- Keeps spatter and grinding dust off the wire spool that rides on a welding robot.
- Datum: the spool's axis, at the spool's inner flange; positions outward along the axis, to front or rear, and up.
- Spool: 300 mm diameter, 103 mm wide.
- Support: a flat steel ledge 50 mm wide, centred over the axis, top face 166 mm up. It has two M4 threads, 14 and 74 mm outward.
- The wire leaves the spool's rear and rises to a guide of 8 mm bore, 125 mm behind the axis and 182 mm up. It is live and must touch no metal, from a full spool down to a winding radius of 60 mm.
- Spools are changed from the outer end, by hand.
- 120 a year.

Sparks fall from above and in front, while the wire needs a free way up at the rear. So the hood is an uneven arch: a 50 mm flat on the ledge, then 55° of curve to the front but only 32° to the rear. The rear edge ends about 103 mm behind the axis. With the spool nearly empty the wire slants inward most, and still passes that edge by about 6 mm.

Both curves have an inside radius of 145 mm. That keeps the sheet 16 mm above the spool at the top and further off towards the front. It is 120 mm wide, overlapping the spool by 4 mm on the inside and 13 mm on the outside, and leaves the outer end open for changing spools.

I use 2 mm stainless 304, laser-cut and rolled. It needs no paint for hot spatter to burn. Two M4 screws hold it.

Left as the laser cuts them, sharp edges and square corners would sit just where hands change the spool, and could cut. So the edges are broken by 0.3 mm all round, on both sides of the sheet, and the four corners are rounded to a radius of 5 mm. Both are done on the flat blank, before it is rolled.

The part in build123d (millimetres):

```python
"""Spool hood.

The origin is under the middle of the flat, 166 above the spool's axis and 56 outward of its inner flange; x points to the front, y outward and z up.
SPOOL_AT, HOOD_SEAT, HOOD_X and the screws' seats count from the robot's base instead: there the brief's datum is at (196, 225, 312), with x outward, y to the rear and z up.
"""

import math
from collections import namedtuple
from build123d import *

X = Vector(1, 0, 0)
Y = Vector(0, 1, 0)
EDGE_BREAK = 0.3  # on cut edges that a hand meets
CLEARANCE = {2: 2.4, 3: 3.4, 4: 4.5, 5: 5.5, 6: 6.6, 8: 9, 10: 11, 12: 13.5}
COUNTERBORE = {3: 6.5, 4: 8, 5: 10, 6: 11, 8: 15, 10: 18, 12: 20}
Screws = namedtuple("Screws", "size length grip seats")


def along(way, at=(0, 0, 0), x=None):
    """A place at a point, with its z along a direction."""
    way = Vector(way).normalized()
    return Plane(Vector(at), x_dir=x or (Y if abs(way.X) > 0.99 else X - way * way.X), z_dir=way).location


def sink(places, diameter, depth, above=0):
    """Plain holes or round pockets, down the z of each place."""
    add([Solid.make_cylinder(diameter / 2, depth + above, Plane(p * Pos(0, 0, -depth))) for p in places], mode=Mode.SUBTRACT)


def seats_in(screws, home):
    """The screws' seats as a piece that stands at home sees them."""
    return [home.inverse() * place for place in screws.seats]


def clear_for(screws, home, sunk=0):
    """Clearance holes, with a counterbore that rises so far above the head's seat."""
    sink(seats_in(screws, home), CLEARANCE[screws.size], screws.grip)
    if sunk:
        sink(seats_in(screws, home), COUNTERBORE[screws.size], 0, sunk)


SPOOL_AT = (225, 312)
HOOD_SEAT, HOOD_FLAT, HOOD_RADIUS, HOOD_ANGLES, HOOD_X, HOOD_THICK, HOOD_CORNER = 478, 50, 145, (55, 32), (192, 312), 2, 5
HOOD_SCREWS = Screws(4, 6, HOOD_THICK, [Pos(x, SPOOL_AT[0], HOOD_SEAT + HOOD_THICK) for x in (210, 270)])


def bent(place, wide, thick, radius, moves):
    """A strip that leaves a place along x with its underside on z = 0: straights (a length, or a list of length and width) and bends (degrees toward z, and a radius if it is not the usual one)."""
    with BuildPart(mode=Mode.PRIVATE) as strip:
        for move in moves:
            if isinstance(move, list):
                move, wide = move
            end = Face.make_rect(wide, thick, Plane(place * Pos(0, 0, thick / 2) * along(X, x=Y)))
            if isinstance(move, tuple):
                angle, inside = (*move, radius)[:2]
                pivot = Pos(0, 0, thick + inside if angle > 0 else -inside)
                add(Solid.revolve(end, abs(angle), Axis((place * pivot).position, Plane(place).y_dir * -math.copysign(1, angle))))
                place = place * pivot * Rot(0, -angle, 0) * pivot.inverse()
            else:
                add(Solid.extrude(end, Plane(place).x_dir * move))
                place = place * Pos(move, 0, 0)
    return strip.part


AT_HOOD = Pos(sum(HOOD_X) / 2, SPOOL_AT[0], HOOD_SEAT) * Rot(0, 0, -90)

with BuildPart() as hood:
    for turn, angle in zip((0, 180), HOOD_ANGLES):
        add(bent(Rot(0, 0, turn), HOOD_X[1] - HOOD_X[0], HOOD_THICK, HOOD_RADIUS, [HOOD_FLAT / 2, (-angle,)]))
    through = lambda edge: math.isclose(edge.length, HOOD_THICK, abs_tol=0.01)
    fillet(edges().filter_by(through), HOOD_CORNER)
    cut = [face for face in faces() if any(through(edge) for edge in face.edges())]
    chamfer([edge for face in cut for edge in face.edges() if not through(edge)], EDGE_BREAK)  # both sides of the cut, all round
    clear_for(HOOD_SCREWS, AT_HOOD)

result = hood.part
```
